When a kennel is split into two rooms, a divider 15.6 mm thick and 793 mm high slides in from the front, and its rear edge must be caught and held sideways at the back wall. The guide is fixed to a rear post 20 mm wide that rises 800 mm from the sill; measured from the sill's top, weld beads need the first 3 mm, and a roof channel that overhangs the guide comes down to 785 mm. A dog leaning on the middle of the divider puts up to 100 N sideways on the guide, dogs brush against it once the divider is out, and 2,000 are needed yearly.

A folded channel catches the divider's edge from both sides and stops it at its web. It is 20 mm wide inside, which leaves 4.4 mm of total play for a divider that is pushed in by hand from the far end. Its legs stand 16 mm off the post, enough to keep hold of the edge.

At 780 mm long and starting 3 mm above the sill, it clears the weld beads below and ends 2 mm under the roof channel.

The material is 0.8 mm DC01 sheet, laser cut and folded on a press brake. The free edges are the weak point of so thin a channel and would be sharp to a dog, so each is turned back outward in a 4 mm hem, which stiffens it and leaves a round edge. The web is welded to the post and coated with it.

CAD program (CadQuery, mm):

```python
"""Rear guide, lying on its back: the post's face is z = 0, and x runs up the post from the guide's middle, 393 mm above the sill's top."""

import cadquery as cq

SLOT = 20
GUIDE_H = 16
GUIDE_T = 0.8
HEM = 4
REAR_GUIDE_L = 780

GUIDE_FLAT = SLOT / 2 - GUIDE_T
GUIDE_WALL = GUIDE_H - 3.5 * GUIDE_T

length = REAR_GUIDE_L

# Sheet of one section: flat on z = 0, folded up, then hemmed outwards
half = (
    cq.Workplane("YZ")
    .moveTo(0, 0)
    .line(GUIDE_FLAT, 0)
    .tangentArcPoint((2 * GUIDE_T, 2 * GUIDE_T))
    .line(0, GUIDE_WALL)
    .tangentArcPoint((GUIDE_T, 0))
    .line(0, -HEM)
    .line(GUIDE_T, 0)
    .line(0, HEM)
    .tangentArcPoint((-3 * GUIDE_T, 0))
    .line(0, -GUIDE_WALL)
    .tangentArcPoint((-GUIDE_T, -GUIDE_T))
    .line(-GUIDE_FLAT, 0)
    .close()
    .extrude(length / 2, both=True)
)

result = half.mirror("XZ", union=True)
```
